Fitters need to feel by hand that a clamp's linkage has reached its locked end. A small pin in the nose of the head shows it: a track roller pushes it out as the lock closes.

Depths count inward from the nose face, along the pin's axis:
- The locked roller's rim stands 37.9 mm deep. It is 47 mm in diameter, of hardened steel, and may turn as it touches.
- A 6 mm hole leads from the track to 30 mm deep. From there outward the bore is 10.8 mm.
- A screwed-in guide with a 6 mm bore reaches from 13 mm deep to 4 mm outside the face.
- A return spring, 7.9 mm inside and 9.5 mm outside, bears on the guide's inner end with about 14 N when locked.
- The pin must be flush with the guide when unlocked, stand 2 mm proud when locked, and never fall out.
- Dust and spatter; 300 a year.

The length follows from the two ends: 37.9 mm to the roller, 4 mm of guide and 2 mm proud make 43.9 mm.

Both guiding bores are 6 mm, so the pin is 5.95 mm and slides freely. A collar 10 mm in diameter and 3 mm long does the rest. It passes the 10.8 mm bore but neither 6 mm hole, so the pin is captive both ways. At rest it sits on the step at 30 mm deep; locked, it stands 2 mm off it. Its front face is also the spring's seat.

I turn it in one piece from 420 stainless steel. That can be hardened against the rubbing roller, and it does not rust where the end stands in the open. Both ends are chamfered by half a millimetre to enter their bores.

The part in CadQuery (millimetres):

```python
"""Checking pin.

Z runs outward along the pin from the end that meets the roller, so the nose face lies at Z = 37.9 when locked.
pivot_x, roller_x, nose_x, check_floor and check_from count forward from the front face of the air cylinder behind the head.
"""

from math import cos, radians, sin
import cadquery as cq

run = 0.05
pivot_x = 216
crank_r = 60
crank_down = 22
past_centre = 1
crank_eye = (crank_r * cos(radians(crank_down)), -crank_r * sin(radians(crank_down)))
roller_x = pivot_x + crank_eye[0] + past_centre
roller_d = 47
nose_x = 334
check_d = 6
check_lift = 2
check_floor = 304
guide_head = 4
check_from = roller_x + roller_d / 2

check_collar = check_floor + check_lift - check_from
check_l = nose_x + guide_head + check_lift - check_from
check_outside = [
    ((check_d - 1) / 2, 0),
    ((check_d - run) / 2, 0.5),
    ((check_d - run) / 2, check_collar),
    (10 / 2, check_collar),
    (10 / 2, check_collar + 3),
    ((check_d - run) / 2, check_collar + 3),
    ((check_d - run) / 2, check_l - 0.5),
    ((check_d - 1) / 2, check_l),
]

result = (
    cq.Workplane("XZ")
    .polyline([(0, 0), *check_outside, (0, check_l)])
    .close()
    .revolve(360, (0, 0, 0), (0, 1, 0))
)
```
